A spring counterbalance on a robot is clamped together lengthwise by four tie rods. Design the shell between its pivot band and its rear plate.

1. The two faces that it stands between are 171 mm apart. Each has a round spigot 327 mm across.
2. A piston 295 mm across moves inside and must never touch.
3. The 16 mm tie rods run outside, with their centres 187 mm from the axis.
4. The springs' pull reaches the band through this shell as an end load of up to 31 kN, on top of the clamping.
5. It keeps wet sawdust off the springs, and must stand knocks from a forklift's load or a dropped tool.
6. 400 a year, with no special tooling.

A round shell with square ends is a length of tube, so it is sawn from 6061-T6 and powder-coated, with no other machining.

The bore must pass over the 327 mm spigots, and the outside must stay inside the tie rods, which leave 357 mm. A tube of 340 mm with a 5 mm wall fits both. Its 330 mm bore has 1.5 mm of room round the spigots, which suits a tube that isn't bored, and it clears the piston by 17.5 mm. Outside, about 9 mm remain to the rods.

The end load is no trouble, even with the clamping, which is much the larger part. Four M16 rods of class 8.8, fully tightened, clamp with about 80 kN each, and the springs add up to 31 kN: 351,000 N over π x 335 x 5 = 5,260 mm² is 67 MPa, and 6061-T6 yields at about 240 MPa. The wall is there for knocks. What matters is the length of 171 mm and the squareness of the cuts, because the tie rods pull the faces down on them.

CAD program (CadQuery, mm):

```python
"""Rear tube."""

import cadquery as cq

TUBE_D = 340
TUBE_WALL = 5
BAND_W = 50
REAR_PLATE_X = -196

REAR_TUBE_L = -REAR_PLATE_X - BAND_W / 2
bore = TUBE_D - 2 * TUBE_WALL

result = (
    cq.Workplane("XY")
    .circle(TUBE_D / 2)
    .circle(bore / 2)
    .extrude(REAR_TUBE_L)
)
```
